This front end of a 52 mm air cylinder is what a magnet grips steel sheet through, so thinness means pull; 1,200 a year, 5 to 70 °C, 6 bar at each of five million releases, 9 bar in proof. From the contact face and axis, a 46.5 mm magnet head, bevelled 15° outside 38 mm, stops at 1.8 mm, the piston's 49.6 to 51.6 mm rim lands at 25 mm with 1,700 N, and the tube joins at 23 mm, with M4 screws reaching in 8.5 mm at (±28, ±28), a 4 mm dowel at (−25, −21), release air at (27.5, 19.5), and O-rings 53 × 1.5 and 3.5 × 1.5 mm. A rubber ring of 51.2 mm bore and 49.6 mm bead snaps on over the first 8.5 mm, and each side takes two M4 screws 15 mm apart, 14.5 mm back and 35 mm off the axis.

Pull wants a thin wall and fatigue wants a thick one. I take 1.6 mm inside 38 mm diameter: clamped there, it would see 0.75 × 0.6 × 19² / 1.6² = 63 MPa at 6 bar. The metal round it bends too, so I count on 67 MPa. Further out it thickens at 10° to an R2 corner, under the magnets' bevel, so the rim gains strength without costing clearance.

Cup and plate are one piece of 6061-T6, which is non-magnetic. It is turned from both ends of a square bar, then milled, drilled and anodised. The pocket is 47.3 mm, which leaves the head 0.4 mm a side. A spigot 2 mm high centres the tube, and its end is the piston's stop at 25 mm.

Release air turns through a cross hole into the pocket; the hole's outer end is threaded M4 for a plug. A flute leads the air past the head, and a notch through the spigot lets it under the landed piston. The other M4 threads are blind, so only the plug's needs sealing.

The model, in CadQuery:

```python
"""Front plate. End plate and contact cup in one; the contact face is z = 0."""

import math
import cadquery as cq

WIDTH = 70
CORNER = 5.5
PLATE = 14.5
EDGE = 0.5
LEAD = 0.3  # lead-in on spigots, pockets and dowel holes
RAMP_ANGLE = 15  # of lead-ins that must not lock
SPIGOT_H = 2  # the front plate's; its end is the front stop
SPIGOT_RAMP = 0.6  # length of its lead-ins, outside and inside
SPIGOT_PLAY = 0.08  # on the diameter, before anodising
MOUNT_PITCH = 15
MOUNT_INSET = 6
MOUNT_THREAD = 6.5  # full thread
M4 = (4, 0.7, 3.3, 4.8)  # to ISO 261
TAP_LEAD = 2.5  # pitches that the tap goes past the full thread
RUN_OUT = 1.6  # pitches of plain hole under a blind thread
POINT = 118  # drill point
BOSS_D = 52
BOSS_H = 8.5
WALL = 1.6  # pressure wall and magnetic gap: 0 to 67 MPa at each 6 bar release, 1.5 times safe in fatigue
HAUNCH_D = 38  # from here out the wall thickens toward its rim
HAUNCH_ANGLE = 10
POCKET_D = 47.3
POCKET_R = 2
CATCH_D = 50.4  # groove for the friction ring's bead
CATCH_W = 2.5
BORE = 52  # honed to Ra 0.2; H8 after hard anodising
TIE_PITCH = 56
TIE_THREAD = 8.8  # full thread
DOWEL_AT = (-25, -21)  # on no mirror line, so tube and plates go together one way only
DOWEL_D = 4  # too thick to enter the air channel
DOWEL_PRESS = 3.98  # reamed, in the plates
DOWEL_PILOT = 3.8
DOWEL_DEPTH = 4.5
REAM_ROOM = 0.6
CHANNEL_AT = (27.5, 19.5)
PASSAGE = 3.3
CROSS_INSET = 5  # cross hole, from the front plate's joint face
PLUG_THREAD = 6.3
VENT_W = 4  # leads release air past the magnet head and under the front stop, to the whole piston
VENT_REACH = 25.6
VENT_DEPTH = 7
COVER_GROOVE = (2, 1.2)  # in the plates; 20% squeeze
COVER_ROOT = 54  # the groove's inner wall: 2% of stretch keeps the ring on it
PASSAGE_SEAT = (6.5, 1.2)  # 20% squeeze
TUBE_AT = BOSS_H + PLATE
CROSS_AT = TUBE_AT - CROSS_INSET
SPIGOT_D = BORE - SPIGOT_PLAY
HAUNCH_TOP = WALL + (POCKET_D - HAUNCH_D) / 2 * math.tan(math.radians(HAUNCH_ANGLE))
COVER_SEAT = (COVER_ROOT, COVER_ROOT + 2 * COVER_GROOVE[0])
CROSS_L = WIDTH / 2 - math.sqrt((POCKET_D / 2) ** 2 - (CHANNEL_AT[1] + PASSAGE / 2) ** 2) + 1
FEED_DEPTH = CROSS_INSET + PASSAGE / 2
VENT_ANGLE = math.degrees(math.asin(CHANNEL_AT[1] / (POCKET_D / 2)))
VENT_CUTS = ((-VENT_DEPTH, VENT_REACH), (LEAD, BORE / 2 + VENT_W / 2))  # floor from the joint face, reach
TIES = [(sx * TIE_PITCH / 2, sy * TIE_PITCH / 2) for sx, sy in ((1, 1), (-1, 1), (-1, -1), (1, -1))]
SIDES = (0, 90, 180, 270)


def tap_depth(thread, full):
    """How far the tap's tip goes, for that length of full thread."""
    return round(full + TAP_LEAD * thread[1], 1)


def drill_depth(thread, full):
    """Full-diameter depth of the tap drill under a blind thread."""
    return round(tap_depth(thread, full) + RUN_OUT * thread[1], 1)


def flare(length, angle=RAMP_ANGLE):
    """What a lead-in of that length takes off the radius."""
    return length * math.tan(math.radians(angle))


def point_length(d, angle=POINT):
    return d / 2 / math.tan(math.radians(angle / 2))


def turned(points):
    """A solid of revolution about z through (radius, z) points."""
    return cq.Workplane("XZ").polyline(points).close().revolve(360, (0, 0, 0), (0, 1, 0))


def stepped_hole(d, depth, core, core_depth, mouth):
    """A countersunk blind hole from z = 0 down, which ends in its pilot drill."""
    tip = core_depth + point_length(core)
    return turned([(0, 0), (mouth / 2, 0), (d / 2, (d - mouth) / 2), (d / 2, -depth), (core / 2, -depth), (core / 2, -core_depth), (0, -tip)])


def tapped_hole(thread, full):
    return stepped_hole(thread[0], tap_depth(thread, full), thread[2], drill_depth(thread, full), thread[3])


def dowel_hole():
    return stepped_hole(DOWEL_PRESS, DOWEL_DEPTH, DOWEL_PILOT, DOWEL_DEPTH + REAM_ROOM, DOWEL_D + 2 * LEAD)


def face_groove(sizes, depth):
    """A ring groove between two diameters, from z = 0 down."""
    return turned([(sizes[0] / 2, 0), (sizes[1] / 2, 0), (sizes[1] / 2, -depth), (sizes[0] / 2, -depth)])


def drilled_hole(d, depth):
    return turned([(0, 0), (d / 2, 0), (d / 2, -depth), (0, -depth - point_length(d))])


def from_side(hole, y, z):
    """The hole with its mouth in the plate's +x side."""
    return hole.rotate((0, 0, 0), (0, 1, 0), 90).translate((WIDTH / 2, y, z))


def plate_blank():
    return (
        cq.Workplane("XY")
        .rect(WIDTH, WIDTH)
        .extrude(PLATE)
        .edges("|Z")
        .chamfer(CORNER)
        .faces("<Z or >Z")
        .edges()
        .chamfer(EDGE)
    )


blank, mount, tie, dowel = plate_blank(), tapped_hole(M4, MOUNT_THREAD), tapped_hole(M4, TIE_THREAD), dowel_hole()
feed, cross = drilled_hole(PASSAGE, FEED_DEPTH), stepped_hole(M4[0], PLUG_THREAD, PASSAGE, CROSS_L, M4[3])
top, ramp, groove = TUBE_AT + SPIGOT_H, flare(SPIGOT_RAMP), face_groove(COVER_SEAT, COVER_GROOVE[1])
spigot = turned([(0, TUBE_AT), (SPIGOT_D / 2, TUBE_AT), (SPIGOT_D / 2, top - SPIGOT_RAMP), (SPIGOT_D / 2 - ramp, top), (0, top)])
pocket = turned([(0, WALL), (HAUNCH_D / 2, WALL), (POCKET_D / 2, HAUNCH_TOP), (POCKET_D / 2, top - SPIGOT_RAMP), (POCKET_D / 2 + ramp, top), (0, top)])
pocket = pocket.edges("%CIRCLE").edges(cq.selectors.NearestToPointSelector((0, 0, HAUNCH_TOP))).fillet(POCKET_R)

plate = (
    cq.Workplane("XY")
    .circle(BOSS_D / 2)
    .extrude(BOSS_H - CATCH_W)
    .edges("<Z")
    .chamfer(LEAD)
    .union(cq.Workplane("XY", origin=(0, 0, LEAD)).circle(CATCH_D / 2).extrude(BOSS_H - LEAD))
    .union(blank.translate((0, 0, BOSS_H)))
)

# Spigot, magnet pocket and the groove of the cover seal
plate = plate.union(spigot).cut(pocket).cut(groove.translate((0, 0, TUBE_AT)))
for side in SIDES:
    for way in (-1, 1):
        hole = from_side(mount, way * MOUNT_PITCH / 2, BOSS_H + MOUNT_INSET)
        plate = plate.cut(hole.rotate((0, 0, 0), (0, 0, 1), side))

# Tie threads, dowel hole and release passage
for x, y in TIES:
    plate = plate.cut(tie.translate((x, y, TUBE_AT)))
plate = plate.cut(dowel.translate((*DOWEL_AT, TUBE_AT)))
plate = plate.cut(feed.translate((*CHANNEL_AT, TUBE_AT)))
plate = plate.cut(cq.Workplane("XY", origin=(*CHANNEL_AT, TUBE_AT)).circle(PASSAGE_SEAT[0] / 2).extrude(-PASSAGE_SEAT[1]))
plate = plate.cut(from_side(cross, CHANNEL_AT[1], CROSS_AT))

# Vent: a flute in the pocket's wall at the cross hole, and a notch through the spigot
for z, reach in VENT_CUTS:
    vent = (
        cq.Workplane("XY", origin=(reach - VENT_W, 0, TUBE_AT + z))
        .slot2D(2 * VENT_W, VENT_W)
        .extrude(SPIGOT_H - z)
        .rotate((0, 0, 0), (0, 0, 1), VENT_ANGLE)
    )
    plate = plate.cut(vent)

result = plate
```
